This part is the crank of a powered hip joint and also its torque sensor: it must bend measurably, and survive its peak load at every stride. Quantity: ten a year.

Lengths run along the crank from the hip axis, toward the tip, in mm.

- Hub: flat seat from −25 to −5.5, 22 wide, with four M4 screws at −20 and −10, 6 to each side of the centre line.
- Fork at the tip: grips both faces, four M4 screws at 60 and 70, 6 to each side. Its channel is 22.3 wide and made for a leaf 6.5 thick.
- The fork's pin lies at 65, and 28 behind the plane of the hub's seat.
- Load at the pin, in both directions: worst for bending at 990 N, nearly square to the crank.
- Foil strain gauges go on both faces at 24 and should see about 1,000 microstrain or more at peak.

Stress and strain pull against each other here: the gauges want a thin blade, endless life a thick one. Hardened 42CrMo4 allows both. The leaf is milled, hardened to 48 HRC and ground on both faces, which also suits the gauges.

The blade is 22 × 6.5 mm. Its worst section is where it reaches full thinness, 7.3 mm from the hip axis: at most 990 × 57.7 = 57 N m, and 6 × 57,100 / (22 × 6.5²) = 369 MPa. I estimate the endurance limit at 490 MPa, to be confirmed by test. At the gauges the lever is 41 mm, which gives at most 262 MPa, or about 1,250 microstrain.

Screw holes and the edge of the hub's seat would weaken a plain 6.5 mm root, so the root is 10 mm thick and runs out into the blade with a 25 mm radius. All the extra thickness is on the rear face. The front stays one plane, which seats on the hub and is simple to grind.

The part in CadQuery (millimetres):

```python
"""Leaf spring."""

from math import sqrt
import cadquery as cq

TIP_OUT = 65
CLEAR = {2: 2.4, 2.5: 2.9, 3: 3.4, 4: 4.5, 5: 5.5, 6: 6.6, 10: 10.5}
LEAF_W = 22
LEAF_T = 6.5
LEAF_ENDS = (-25, 75)
LEAF_HOLES, ROOT_AT = (10, 12), -15
LEAF_ROOT_T, LEAF_RUN_OUT = 10, 25
HUB_SEAT_END = -5.5


def grid(x, y):
    return [(i * x / 2, j * y / 2) for j in (1, -1) for i in (-1, 1)]


def leaf_holes(middle):
    return [(middle + y, z) for y, z in grid(*LEAF_HOLES)]


BLADE_START = HUB_SEAT_END + sqrt(LEAF_RUN_OUT ** 2 - (LEAF_RUN_OUT - LEAF_ROOT_T + LEAF_T) ** 2)

root, tip = LEAF_ENDS
result = (
    cq.Workplane("XZ")
    .moveTo(root, 0)
    .lineTo(tip, 0)
    .lineTo(tip, LEAF_T)
    .lineTo(BLADE_START, LEAF_T)
    .tangentArcPoint((HUB_SEAT_END, LEAF_ROOT_T), relative=False)
    .lineTo(root, LEAF_ROOT_T)
    .close()
    .extrude(LEAF_W / 2, both=True)
    .copyWorkplane(cq.Workplane("XY"))
    .pushPoints(leaf_holes(ROOT_AT) + leaf_holes(TIP_OUT))
    .circle(CLEAR[4] / 2)
    .cutBlind(LEAF_ROOT_T)
)
```
